In a camera gimbal under a dome, this link stands on the pan motor and carries the roll motor. The axes meet at the datum; x points aft, z up.

- Pan motor's turning face: level, at z −87 mm, centred on the z axis. It has three M3 threads on a 32 mm circle, the first at 155° from x, and a 13.8 mm centring spigot 6 mm high.
- Roll motor's back: upright, at x 78 mm, centred on the x axis. It has three M3 threads on a 32 mm circle, the first toward +y, and an 18 mm bearing bore whose outer ring this link must retain. Its shaft reaches back through this link and carries a 15.5 mm magnet ring, which must turn freely there. Its leads leave 14.5 mm from the axis, at y 7 and z −13 mm.
- A 4 mm stop pin stands 24 mm below the roll axis.
- The camera sweeps within 70 mm of the datum. Stay within 110 mm of the pan axis.
- Carried: 0.55 kg, centred about 58 mm forward of the upright face.

The camera must not visibly shake. Ten a year.

Two faces at a right angle, held stiffly, make this a bent strip. I laser-cut it from 6 mm 5052-H32, which takes the bend well, with a 25 mm inside radius. The holes are finished in a jig after bending, so the bend's error doesn't shift them. An error in its angle would still tilt the roll axis: half a degree moves it 0.7 mm at the datum. So the two faces are checked with a square, and the bend corrected, before the holes are finished.

The strip is 30 mm wide and swells to a 42 mm disc at each motor. The lower disc has a 14 mm hole for the spigot and countersinks, so nothing stands up into the camera's sweep. The upper one has a 16.5 mm hole, whose rim retains the 18 mm bearing and clears the magnet ring by 0.5 mm all round, plus holes for the screws and the leads. The stop pin's hole is in the strip, just below that disc.

Stiffness sets the thickness. The load bends the upright with 5.4 N × 58 mm = 313 N·mm, under 2 MPa, and the upright's bending lets the camera sag by about 0.04 mm. At half the thickness it would be eight times as much.

CAD program (CadQuery, mm):

```python
"""Pan yoke."""

import math
import cadquery as cq

GIMBAL_Z = 139  # the axes meet so far above the underside of the housing that the gimbal stands in
DAMPER_Z = 11
DAMPER_H = 10
MOTOR_D = 42
MOTOR_L = 25
MOTOR_PCD = 32
MOTOR_WIRE_R = 14.5
MOTOR_WIRE_ANGLE = 60
BELL_HUB = 14
BEARING = (12, 18, 4)
MOUNT_T = 6
LINK_W = 30
OUTPUT_T = MOUNT_T
PILOT_BORE = BELL_HUB
YOKE_BEND = 25
STOP_R = 24
STOP_PIN = (4, 30)
HARD_STOPS = {"pan": (45, 155), "roll": (90, -25)}  # about a joint's axis: where its pin stands, how its bell is clocked
PAN_Z = DAMPER_Z + DAMPER_H + MOUNT_T
ROLL_X = 78  # the motor's mounting face from where the axes meet
CLEAR = {3: 3.4, 4: 4.5, 5: 5.5}
COUNTERSINK = 6.72  # for ISO 10642 M3
FORE = (-1, 0, 0)
STARBOARD = (0, 1, 0)


def polar(radius, angle):
    return radius * math.cos(math.radians(angle)), radius * math.sin(math.radians(angle))


YOKE_CORNER = (ROLL_X, PAN_Z - GIMBAL_Z + MOTOR_L + OUTPUT_T)


def bent_strap(u, v, radius):
    """A strap whose inner face runs from (0, v) to (u, v) and on to (u, 0), with a bend in that corner; u > 0 > v."""
    x, y = u - radius, v + radius
    inner, outer = (polar(r, -45) for r in (radius, radius + MOUNT_T))
    return (
        cq.Workplane("XZ")
        .moveTo(0, v)
        .lineTo(x, v)
        .threePointArc((x + inner[0], y + inner[1]), (u, y))
        .lineTo(u, 0)
        .lineTo(u + MOUNT_T, 0)
        .lineTo(u + MOUNT_T, y)
        .threePointArc((x + outer[0], y + outer[1]), (x, v - MOUNT_T))
        .lineTo(0, v - MOUNT_T)
        .close()
        .extrude(LINK_W / 2, both=True)
    )


output_face = cq.Workplane("XY", origin=(0, 0, YOKE_CORNER[1]))
mount_face = cq.Workplane(cq.Plane(origin=(ROLL_X, 0, 0), xDir=STARBOARD, normal=FORE))

part = (
    bent_strap(*YOKE_CORNER, YOKE_BEND)
    .union(output_face.circle(MOTOR_D / 2).extrude(-OUTPUT_T))
    .union(mount_face.circle(MOTOR_D / 2).extrude(-MOUNT_T))
)

# The disc on the pan motor's bell, centred by the shaft
part = (
    part.copyWorkplane(output_face)
    .pushPoints([(0, 0)])
    .hole(PILOT_BORE)
    .pushPoints([polar(MOTOR_PCD / 2, HARD_STOPS["pan"][1] + 120 * k) for k in range(3)])
    .cskHole(CLEAR[3], COUNTERSINK, 90)
)

# The holes behind the roll motor's base; the middle one's rim shuts the bearings in
part = (
    part.copyWorkplane(mount_face)
    .pushPoints([(0, 0)])
    .hole(BEARING[1] - 1.5)
    .pushPoints([polar(MOTOR_PCD / 2, 120 * k) for k in range(3)] + [polar(MOTOR_WIRE_R, MOTOR_WIRE_ANGLE)])
    .hole(CLEAR[3])
    .pushPoints([polar(STOP_R, HARD_STOPS["roll"][0])])
    .hole(STOP_PIN[0])
)

result = part
```
